This plate closes the cable opening in the floor of a wall-hung switch cabinet, and installers drill it on site for up to twelve cable glands. Measured from the opening's centre, the opening is 512 x 162 mm, and the 2 mm floor is tapped M5 at x = ±92 and ±276, y = ±94. The floor's flat underside offers 596 x 218 mm, and a 1.5 mm foam seal between the two is squeezed to 1 mm. Cables may pull with 300 N in all, the closed cabinet must reach IP54, and the plate has to be earthed through its screws. 600 are needed a year.

The plate has to stay flat on its seal after someone has drilled much of it away. I take 5 mm aluminium EN AW-5754, laser cut and powder coated, with the coat masked under the screw heads so that they earth it. Under the powder lies a chromium(III) passivation, which conducts and keeps the masked spots from oxidising.

With half the length lost to gland holes, 300 N in the middle of the 188 mm between screw rows gives 14,100 N mm on 1,067 mm³, or 13 MPa. That is far below the yield of 80 MPa.

A steel plate would be strong enough at 3 mm, but a hazard. Mains, generator and load carry 250 A AC each, and an installer may bring them in as single cores; a core that passes alone through its hole heats the steel round it, and can damage its own insulation. Aluminium is not magnetic. At 3 mm it would bow 1.0 mm under the same 300 N, three times as far as steel, and the seal is squeezed by only 0.5 mm. At 5 mm it bows 0.2 mm. Glands for single cores must be brass or plastic too, and every gland needs a thread long enough for 5 mm and its locknut.

At 572 x 210 mm the plate overlaps the opening by 30 mm at the ends and 24 mm along the sides. The seal gets a broad land there, and the screws pass through it. Their eight 5.5 mm holes lie 10 and 11 mm from the edges. The middle is left blank, because only the installer knows his cables. Corners are rounded to 5 mm.

The part in build123d (millimetres):

```python
"""Gland plate."""

from build123d import *

GLAND_PLATE = (572, 210)
GLAND_T = 5  # aluminium: single cores would heat a steel plate
GLAND_HOLES = [(184 * (i - 1.5), y) for i in range(4) for y in (-94, 94)]


def rectangles(width, height, at=((0, 0),), radius=0, turn=0):
    with BuildSketch(mode=Mode.PRIVATE) as sketch, Locations(*at):
        RectangleRounded(width, height, radius, turn) if radius else Rectangle(width, height, turn)
    return sketch.sketch


def pad(sketch, start, end, on=Plane.XY, taper=0, mode=Mode.ADD):
    """Extrudes a sketch on a plane, from one height over it to another; taper narrows it on the way."""
    way = on.z_dir if end > start else -on.z_dir
    faces = [on.offset(start) * face for face in sketch.faces()]
    extrude([f if f.normal_at().dot(way) > 0 else -f for f in faces], abs(end - start), taper=taper, mode=mode)


with BuildPart() as plate:
    pad(rectangles(*GLAND_PLATE, radius=5), 0, GLAND_T)
    with Locations(*GLAND_HOLES):
        Hole(5.5 / 2)

result = plate.part
```
